Over the gears of a valve actuator lies a deck that holds the upper shaft bushes, the motor and the control board. Positions are x, y in mm from the output axis; heights are from the deck's underside.

- Bushes, outside diameter: 14 at (0, 0); 12 at (-24.9, 18.1); 8 at (-0.3, 28); 7 at (2.3, 46.7) and (-17.5, 46).
- Motor on top, 185 g: 12 mm spigot at (-36.2, 35.2); three M3 threads on a 31 mm circle round (-33.9, 28.6), at 19°, 139° and 259°. Gears run close below.
- Housing posts, M4: (13, -16), (20.5, 55.5), (-44, -4), (-37, 51).
- 6 mm dowels: (22, 3), (-33, -14).
- Upright board, back face at x = 32: fixings at y = -13.5 and 21, heights 16 and 42.
- Housing inside: ends at x = -53.4; 86 wide about y = 19.5, narrowing towards that end.
- Worst load: 4 kN sideways on the largest bush.
- 5,000 a year.

One sheet part can hold bushes, motor and board, so I cut it from 3 mm 5052-H32 aluminium and fold it. The worst bush load gives 4,000 / (14 x 3) = 95 MPa on the edge of its hole, about half this alloy's yield strength.

Two 11 mm wide lugs fold up, with a 4 mm inside radius, and carry the board's four standoffs. This saves a separate bracket. The lugs' outer faces stand 5 mm behind the board.

Gear centres depend on where the deck sits. One dowel fits a 6.03 mm round hole. The other fits a slot 6.05 mm wide and 7 mm long that points at the first, so it stops rotation without fighting small errors in spacing. The four 4.5 mm screw holes only clamp.

The motor's screws enter from below through countersinks, which keeps their heads out of the gears. The edge follows the housing wall with about 0.8 mm of gap. A tab carries the round dowel hole out between the lugs.

CAD program (FreeCAD, mm):

```python
"""Deck."""

import math

import FreeCAD as App
import Part
from FreeCAD import Vector

CLEAR = {3: 3.4, 4: 4.5}
SINK = {3: 6.8}
MID_Y, SIDE, SIDE_R, BACK, BACK_R, CORNER_R = 19.5, 45.5, 180, -56, 240, 22
WALL = 2.5
AXIS, HAND = Vector(0, 0), Vector(-17.5, 46)
MOTOR_MESH, LOCK_MESH, FIRST_MESH, SECOND_MESH, LAST_MESH = (0.8, 20, 34), (0.6, 20, 46), (0.6, 12, 51), (1, 11, 42), (1.5, 11, 30)
LOCK_WAY, SECOND_WAY, MOTOR_WAY, MOTOR_TURN = 2, 144, 210, 289
SMALL_BUSH = (6, 4, 12)
SHORT_BUSH = (10, 4, 18)
JOURNAL_D = 12
CLUTCH_END_D = 5
MOTOR_BOSS = 12
MOTOR_OFF = 7
MOTOR_RING = 31
DECK_Z = 48
DECK_T = 3
DECK_BEND = 4
DECK_EDGE = 20
DECK_SCREWS = [Vector(13, -16), Vector(20.5, 55.5), Vector(-44, -4), Vector(-37, 51)]
DOWEL = Vector(22, 3)
FAR_DOWEL = Vector(-33, -14)
DECK_PIN = (6, 16)
BOARD_X = 32
LUGS, LUG_W, STANDOFF_Z = (-13.5, 21), 11, (64, 90)


def polar(r, angle):
    return Vector(r * math.cos(math.radians(angle)), r * math.sin(math.radians(angle)))


def way(v):
    return math.degrees(math.atan2(v.y, v.x))


def centres(mesh):
    return mesh[0] * (mesh[1] + mesh[2]) / 2


def meet(p, p_r, q, q_r):
    """The point p_r from p and q_r from q, on the left of the way from p to q."""
    span = (q - p).Length
    return p + polar(p_r, way(q - p) + math.degrees(math.acos((span**2 + p_r**2 - q_r**2) / (2 * span * p_r))))


SECOND, LOCK, MOTOR = polar(centres(LAST_MESH), SECOND_WAY), HAND + polar(centres(LOCK_MESH), LOCK_WAY), HAND + polar(centres(MOTOR_MESH), MOTOR_WAY)
FIRST = meet(LOCK, centres(FIRST_MESH), SECOND, centres(SECOND_MESH))
DECK_TOP = DECK_Z + DECK_T
MOTOR_HOLES = [Vector(MOTOR_OFF, 0) + polar(MOTOR_RING / 2, a) for a in (90, 210, 330)]
MOTOR_SCREWS = [MOTOR + App.Rotation(Vector(0, 0, 1), MOTOR_TURN).multVec(hole) for hole in MOTOR_HOLES]
STANDOFFS = [(y, z) for y in LUGS for z in STANDOFF_Z]
DECK_LEGS = [(Vector(DECK_EDGE, y), LUG_W, STANDOFF_Z[1] + 5 - DECK_TOP - DECK_BEND, 2) for y in LUGS]


def rounds(d, z0, z1, at, taper=0):
    """Round bosses or holes, d across at z0, that run up to z1 and narrow by the taper."""
    h = z1 - z0
    places = [p + Vector(0, 0, z0) for p in at]
    if taper:
        return [Part.makeCone(d / 2, d / 2 - h * math.tan(math.radians(taper)), h, p) for p in places]
    return [Part.makeCylinder(d / 2, h, p) for p in places]


def sunk_holes(z0, z1, at, size=3):
    return rounds(CLEAR[size], z0, z1, at) + rounds(SINK[size], z0, z0 + size * 0.6, at, 45)


def face(*curves):
    return Part.Face(Part.Wire([c.toShape() for c in curves]))


def slot(length, width):
    r = width / 2
    x = length / 2 - r
    return face(
        Part.LineSegment(Vector(-x, -r), Vector(x, -r)),
        Part.Arc(Vector(x, -r), Vector(x + r, 0), Vector(x, r)),
        Part.LineSegment(Vector(x, r), Vector(-x, r)),
        Part.Arc(Vector(-x, r), Vector(-x - r, 0), Vector(-x, -r)),
    )


def bent_leg(leg, t, r):
    """A leg of sheet that bends up from a plate lying on z = 0."""
    root, width, length, corner = leg
    y, bend_z, top = -width / 2, t + r, t + r + length
    k = math.sqrt(0.5)
    profile = face(
        Part.Arc(Vector(0, y, 0), Vector((r + t) * k, y, bend_z - (r + t) * k), Vector(r + t, y, bend_z)),
        Part.LineSegment(Vector(r + t, y, bend_z), Vector(r + t, y, top)),
        Part.LineSegment(Vector(r + t, y, top), Vector(r, y, top)),
        Part.LineSegment(Vector(r, y, top), Vector(r, y, bend_z)),
        Part.Arc(Vector(r, y, bend_z), Vector(r * k, y, bend_z - r * k), Vector(0, y, t)),
        Part.LineSegment(Vector(0, y, t), Vector(0, y, 0)),
    )
    solid = profile.extrude(Vector(0, width, 0))
    ends = [e for e in solid.Edges if abs(e.CenterOfMass.z - top) < 0.01 and abs(e.Length - t) < 0.01]
    return solid.makeFillet(corner, ends).translated(root)


def plan(grow, edge):
    """The walls seen from above, from the back to x = edge."""
    side_r, back_r, corner_r = SIDE_R + grow, BACK_R + grow, CORNER_R + grow
    side, back = Vector(0, MID_Y + SIDE - SIDE_R), Vector(BACK + BACK_R, MID_Y)
    corner = meet(side, side_r - corner_r, back, back_r - corner_r)
    start, end = way(corner - side), way(corner - back)
    high = [
        Vector(edge, side.y + math.sqrt(side_r**2 - edge**2)),
        Vector(0, side.y + side_r),
        corner + polar(corner_r, start),
        corner + polar(corner_r, (start + end) / 2),
        corner + polar(corner_r, end),
    ]
    low = [Vector(v.x, 2 * MID_Y - v.y) for v in high]
    return face(
        Part.Arc(high[0], high[1], high[2]),
        Part.Arc(high[2], high[3], high[4]),
        Part.Arc(high[4], Vector(BACK - grow, MID_Y), low[4]),
        Part.Arc(low[4], low[3], low[2]),
        Part.Arc(low[2], low[1], low[0]),
        Part.LineSegment(low[0], high[0]),
    )


def dowel_tab():
    """The tab round the dowel, with its 2 mm chamfers against the edge of the deck."""
    x0, x1, y0, y1 = DECK_EDGE, DOWEL.x + 8, DOWEL.y - 8, DOWEL.y + 8
    outline = Part.makePolygon([
        Vector(x0, y0 - 2), Vector(x0 + 2, y0), Vector(x1, y0), Vector(x1, y1),
        Vector(x0 + 2, y1), Vector(x0, y1 + 2), Vector(x0, y0 - 2),
    ])
    tab = Part.Face(outline).extrude(Vector(0, 0, DECK_T))
    corners = [e for e in tab.Edges if e.BoundBox.XMin > x1 - 0.01 and e.BoundBox.ZLength > DECK_T / 2]
    return tab.makeFillet(4, corners)


def deck_plate():
    plate = plan(-WALL - 0.8, DECK_EDGE).extrude(Vector(0, 0, DECK_T))
    return plate.multiFuse([dowel_tab()] + rounds(2 * 4.8, 0, DECK_T, [DECK_SCREWS[1]]))


DECK_SEATS = [(JOURNAL_D + 2, [AXIS]), (CLUTCH_END_D + 2, [HAND, LOCK]), (SMALL_BUSH[0] + 2, [FIRST]), (SHORT_BUSH[0] + 2, [SECOND]),
              (MOTOR_BOSS + 0.03, [MOTOR]), (DECK_PIN[0] + 0.03, [DOWEL])]


def dowel_slot():
    """One dowel places the deck; the other, in this slot, only keeps it from turning."""
    hole = slot(DECK_PIN[0] + 1, DECK_PIN[0] + 0.05).extrude(Vector(0, 0, DECK_T))
    hole.Placement = App.Placement(FAR_DOWEL, App.Rotation(Vector(0, 0, 1), way(DOWEL - FAR_DOWEL)))
    return hole


deck = deck_plate().multiFuse([bent_leg(leg, DECK_T, DECK_BEND) for leg in DECK_LEGS]).removeSplitter()

holes = rounds(CLEAR[4], 0, DECK_T, DECK_SCREWS)
for d, places in DECK_SEATS:
    holes += rounds(d, 0, DECK_T, places)
holes.append(dowel_slot())
holes += sunk_holes(0, DECK_T, MOTOR_SCREWS)
for y, z in STANDOFFS:
    holes.append(Part.makeCylinder(4.2 / 2, BOARD_X - DECK_EDGE, Vector(DECK_EDGE, y, z - DECK_Z), Vector(1, 0, 0)))
for hole in holes:
    deck = deck.cut(hole)

result = deck
Part.show(result)
```
